Here is the last gear of a 2 g servo, which also carries the user's arm. Heights in mm from its lower face; +x is fixed to the gear.

- Driver: 9 teeth, module 0.25, 25 degrees, shifted out 0.3 module, 4.125 away toward -x at mid travel, z -0.2 to 2.23; reduce 24:9.
- Sensor shaft: 0.8 steel to z 1.3, then a knurled D, 0.78 across, flat 0.27 from the axis toward +x, to z 2.1. A 1.6 washer on it tops out at z 0.22.
- Case: 3.12 bearing, z 2.25 to 3.6, in a 4.3 collar. Two stop ribs, z 2.3 to 2.8, radius 1.85 to 3.7, start 118 degrees each side of +x; stop at 100. Outer wall at radius 3.4.
- Arm: 28-tooth socket, 3.06 across, 0.12 deep, z 3.9 to 5.9. Its 1.2 tapping screw enters 2.5.

Loads: 19.6 mN m, 2.8 N sideways at z 6.3 (4.5 from an arm's inner hole), 30 N down. 300,000 a year.

One acetal moulding combines wheel, stop, journal and spline, so no joint between them can slip.

The 24-tooth wheel is 2.2 mm thick and 6.35 mm across. I core it from below to a 0.8 mm web, to avoid a thick lump that would sink and distort the teeth. The hub is set back 0.25 mm for the washer.

The steel shaft enters a 0.76 mm round seat. That is a press fit about 0.9 mm long and takes the bending from the side load. The D behind it keys the angle.

The stop nib is 36 degrees wide, so its edges reach the ribs at 100 degrees. It points to +x, on teeth that never meet the driver, and rises to 2.7 mm.

A 3.1 mm journal runs in the bearing. Above it the spline measures 3.08 mm, 0.02 mm tight in the arm. The screw's 0.95 mm pilot hole is 3.1 mm deep and leaves 0.7 mm of solid plastic above the shaft.

CAD program (build123d, mm):

```python
"""Output gear."""

import math
from build123d import *

UPPER_SEAM = 10.9
TURRET_TOP = 17.8
RING_H = 0.2
STAGES = [(8, 45, 0.15, 20, 0.75, 0.75, 1.25),
          (10, 45, 0.15, 20, 0.5, 0.95, 1.1),
          (11, 44, 0.15, 25, 0.25, 1.0, 1.1),
          (9, 24, 0.25, 25, 0.3, 0.95, 1.0)]
TIP_CLEARANCE = 0.03
FLANK_SPARE = 0.06  # along the line of action, beyond the first contact
BACKLASH = 0.015  # taken off the wheels' teeth; play and swelling only add to it
CENTRES = [(pinion + wheel) * module / 2 for pinion, wheel, module, *_ in STAGES]
MESH_SIDES = (0, 0, 180, 0)  # the way from each pinion to its wheel
RUN = 0.02  # of the gears' bores and the output's bearing, which ground core pins hold to 0.01
GAP = 0.1
CLEAR = 0.15
SLIP = 0.05
LEAD_IN = 0.1
KNURL_PRESS = 0.06
SEAT_PRESS = 0.04
WALL, INNER_R = 0.6, 0.25
CEILING = TURRET_TOP - WALL
POT_SHAFT_D = 0.8
POT_SHAFT_FLAT = 0.27
POT_SHAFT_TOP = 16.5
POT_KNURL_D = 0.78
POT_KEY_L = 0.8  # the knurled, flatted end of the potentiometer's shaft
FACES, WHEEL_GAP = (0.7, 0.7, 1.4, 2.2), 0.2
FIRST_Z, SECOND_Z, THIRD_Z, OUTPUT_Z = (UPPER_SEAM + GAP + sum(FACES[:k]) + k * WHEEL_GAP for k in range(4))
OUTPUT_FACE = FACES[3]
OUTPUT_HUB_D, OUTPUT_RIM_D, OUTPUT_WEB = 2.3, 4.0, 0.8
HUB_RECESS = 0.25
NIB_INNER_R, NIB_OUTER_R, NIB_ARC, NIB_TOP = 2.3, 3.25, 36, CEILING - GAP
SPLINE_D, SPLINE_TOP, SPLINE_EDGE, SPLINE_PLAY = 3.1, 20.3, 0.33, 0.02
SPLINE_TEETH, SPLINE_DEPTH = 28, 0.12
DISH_D, DISH_DEPTH = 2.0, 0.15
PILOT_D, PILOT_DEPTH = 0.95, 3.1  # for the 1.2 tapping screw, which grips two diameters
UP = (Align.CENTER, Align.CENTER, Align.MIN)
DOWN = (Align.CENTER, Align.CENTER, Align.MAX)


def polar(radius, degrees):
    return radius * math.cos(math.radians(degrees)), radius * math.sin(math.radians(degrees))


def level(z):
    return Plane.XY.offset(z)


def rim_at(shape, z):
    """The edges that lie flat at height z."""
    return ShapeList(e for e in shape.edges() if abs(e.bounding_box().min.Z - z) < 1e-4 and abs(e.bounding_box().max.Z - z) < 1e-4)


def sector(inner_r, outer_r, start, arc):
    with BuildSketch() as plan:
        with BuildLine():
            inner = CenterArc((0, 0), inner_r, start, arc)
            outer = CenterArc((0, 0), outer_r, start, arc)
            Line(inner @ 0, outer @ 0)
            Line(inner @ 1, outer @ 1)
        make_face()
    return plan.sketch


def flatted(d, flat):
    """A D section, its flat that far from the axis on +x."""
    with BuildSketch() as section:
        Circle(d / 2)
        with Locations((flat + d / 2, 0)):
            Rectangle(d, d, mode=Mode.SUBTRACT)
    return section.sketch


def teeth(stage, pinion):
    """Involute outline, with fully rounded roots, of a stage's pinion (a tooth toward its wheel) or wheel (a gap toward its pinion)."""
    pinion_teeth, wheel_teeth, module, pressure_angle, shift, *addenda = STAGES[stage]
    count, shift, backlash = (pinion_teeth, shift, 0) if pinion else (wheel_teeth, -shift, BACKLASH)
    addendum, mate_addendum = addenda if pinion else addenda[::-1]
    pressure = math.radians(pressure_angle)
    pitch_r = module * count / 2
    base_r, tip_r = pitch_r * math.cos(pressure), pitch_r + module * (shift + addendum)
    root_r = pitch_r + module * (shift - mate_addendum) - TIP_CLEARANCE
    mate_r = CENTRES[stage] - pitch_r
    mate_reach = math.sqrt((mate_r + module * (mate_addendum - shift)) ** 2 - (mate_r * math.cos(pressure)) ** 2)
    foot_r = math.hypot(base_r, max(CENTRES[stage] * math.sin(pressure) - mate_reach - FLANK_SPARE, 0))
    thickness = module * (math.pi / 2 + 2 * shift * math.tan(pressure)) - backlash

    def half_angle(r):
        roll = math.acos(min(base_r / r, 1))
        return math.degrees(thickness / (2 * pitch_r) + math.tan(pressure) - pressure - math.tan(roll) + roll)

    step, edges = 360 / count, []
    radii = [foot_r + (tip_r - foot_r) * (k / 5) ** 1.5 for k in range(6)]

    def flank(middle, side):
        return Edge.make_spline([Vector(polar(r, middle + side * half_angle(r))) for r in radii])

    for k in range(count):
        middle = MESH_SIDES[stage] + (step * k if pinion else 180 + step * (k + 0.5))
        front, back, following = flank(middle, -1), flank(middle, 1), flank(middle + step, -1)
        land = Edge.make_three_point_arc(front @ 1, polar(tip_r, middle), back @ 1)
        root = Edge.make_spline([back @ 0, Vector(polar(root_r, middle + step / 2)), following @ 0], tangents=[-(back % 0), following % 0])
        edges += [front, land, back, root]
    with BuildSketch() as outline:
        with BuildLine():
            add(edges)
        make_face()
    return outline.sketch


def serration(d, count, depth):
    """A spline's or knurl's outline: straight teeth with round crests and roots, d over them."""
    step = 360 / count
    with BuildSketch() as outline:
        with BuildLine():
            for k in range(2 * count):
                middle, turning_r = k * step / 2, d / 2 - depth * (k % 2)
                ThreePointArc(polar((d - depth) / 2, middle - step / 4), polar(turning_r, middle), polar((d - depth) / 2, middle + step / 4))
        make_face()
    return outline.sketch


top = SPLINE_TOP - OUTPUT_Z
journal_top = TURRET_TOP + RING_H + SLIP - OUTPUT_Z
seat_d, seat_top = POT_SHAFT_D - SEAT_PRESS, POT_SHAFT_TOP - POT_KEY_L + SLIP - OUTPUT_Z
with BuildPart() as gear:
    # Wheel, cored from below, with room for the washer; the stop nib stands on the teeth that never come into mesh
    extrude(teeth(3, pinion=False), OUTPUT_FACE, dir=(0, 0, 1))
    with BuildSketch():
        Circle(OUTPUT_RIM_D / 2)
        Circle(OUTPUT_HUB_D / 2, mode=Mode.SUBTRACT)
    extrude(amount=OUTPUT_FACE - OUTPUT_WEB, mode=Mode.SUBTRACT)
    fillet(rim_at(gear.part, OUTPUT_FACE - OUTPUT_WEB), INNER_R)
    Cylinder(OUTPUT_RIM_D / 2, HUB_RECESS, align=UP, mode=Mode.SUBTRACT)
    extrude(sector(NIB_INNER_R, NIB_OUTER_R, -NIB_ARC / 2, NIB_ARC), NIB_TOP - OUTPUT_Z, dir=(0, 0, 1))
    # Journal and spline
    with Locations((0, 0, OUTPUT_FACE)):
        Cylinder(SPLINE_D / 2, journal_top - OUTPUT_FACE, align=UP)
    with BuildPart(mode=Mode.PRIVATE) as spline:
        Cylinder(SPLINE_D / 2 + SPLINE_PLAY, top, align=UP)
        fillet(rim_at(spline.part, top), SPLINE_EDGE)
        extrude(level(journal_top) * serration(SPLINE_D - SPLINE_PLAY, SPLINE_TEETH, SPLINE_DEPTH), top, dir=(0, 0, 1), mode=Mode.INTERSECT)
    add(spline.part)
    with Locations((0, 0, top)):
        Cylinder(PILOT_D / 2, PILOT_DEPTH, align=DOWN, mode=Mode.SUBTRACT)
        Cone(PILOT_D / 2, DISH_D / 2, DISH_DEPTH, align=DOWN, mode=Mode.SUBTRACT)
    # Socket for the potentiometer's shaft: a round seat, which takes the bending, and a D behind it
    Cylinder(seat_d / 2, seat_top, align=UP, mode=Mode.SUBTRACT)
    extrude(flatted(POT_KNURL_D - KNURL_PRESS, POT_SHAFT_FLAT), POT_SHAFT_TOP - OUTPUT_Z, mode=Mode.SUBTRACT)
    with Locations((0, 0, seat_top)):
        Cone(seat_d / 2, POT_SHAFT_FLAT - RUN, CLEAR, align=UP, mode=Mode.SUBTRACT)
    with Locations((0, 0, HUB_RECESS)):
        Cone(POT_SHAFT_D / 2 + LEAD_IN, POT_SHAFT_FLAT - LEAD_IN, 4 * LEAD_IN, align=UP, mode=Mode.SUBTRACT)

result = gear.part
```
